- Job: keeps the front ball bearing of a 750 W servo motor in its seat in the flange.
- Datum: the bearing's rear face, on the shaft axis.
- Bearing: 47 mm outside. Only its outer ring may be touched, so nothing may bear inside 40 mm diameter.
- Flange: its face round the bearing lies 0.12 mm below the datum and has four M3 threads, 7.5 mm deep, on a 56 mm circle at 0, 90, 180 and 270°.
- Fitting: the rotor, 33.4 mm across, is already in place and has to pass through.
- Room: 66 mm diameter up to 2 mm above the datum, then 62 mm up to 3.8 mm, screw heads included.
- Load: 147 N along the shaft, away from the flange, in either direction of rotation.
- Up to about 100 °C, dry, inside the motor.
- 20,000 a year.

One flat ring does the job, so I stamp it from 1.5 mm DC01 strip, then tumble and zinc-plate it.

- **Bore 41 mm:** it passes the 33.4 mm rotor and leaves a 3 mm lip over the 47 mm outer ring, clear of everything that turns.
- **Flat, without a step:** the flange face lies 0.12 mm below the bearing. The screws therefore pull the ring down on the bearing first, and it stays clamped without play.
- **Thickness:** 147 N over four screws is 37 N each. With a 6 mm lever from screw to lip and a 15 mm strip working per screw, the thrust adds about 40 MPa of bending to that from clamping. With low button heads the stack stays under 3.8 mm.
- **Outside 63 mm:** this leaves 1.8 mm of metal beyond the 3.4 mm screw holes and clears the 66 mm recess.

The ring is the same on both faces and at every quarter turn, so it can't be fitted wrongly.

The part in CadQuery (millimetres):

```python
"""Bearing retainer."""

import cadquery as cq

CLEARANCE = {2: 2.4, 3: 3.4, 4: 4.5, 5: 5.5}
RING_RELIEF_D = 41
RETAINER_D = 63
RETAINER_T = 1.5
RETAINER_CIRCLE = 56
RETAINER_ANGLES = (0, 90, 180, 270)

result = (
    cq.Workplane("XY")
    .circle(RETAINER_D / 2)
    .circle(RING_RELIEF_D / 2)
    .polarArray(RETAINER_CIRCLE / 2, RETAINER_ANGLES[0], 360, len(RETAINER_ANGLES))
    .circle(CLEARANCE[3] / 2)
    .extrude(RETAINER_T)
)
```
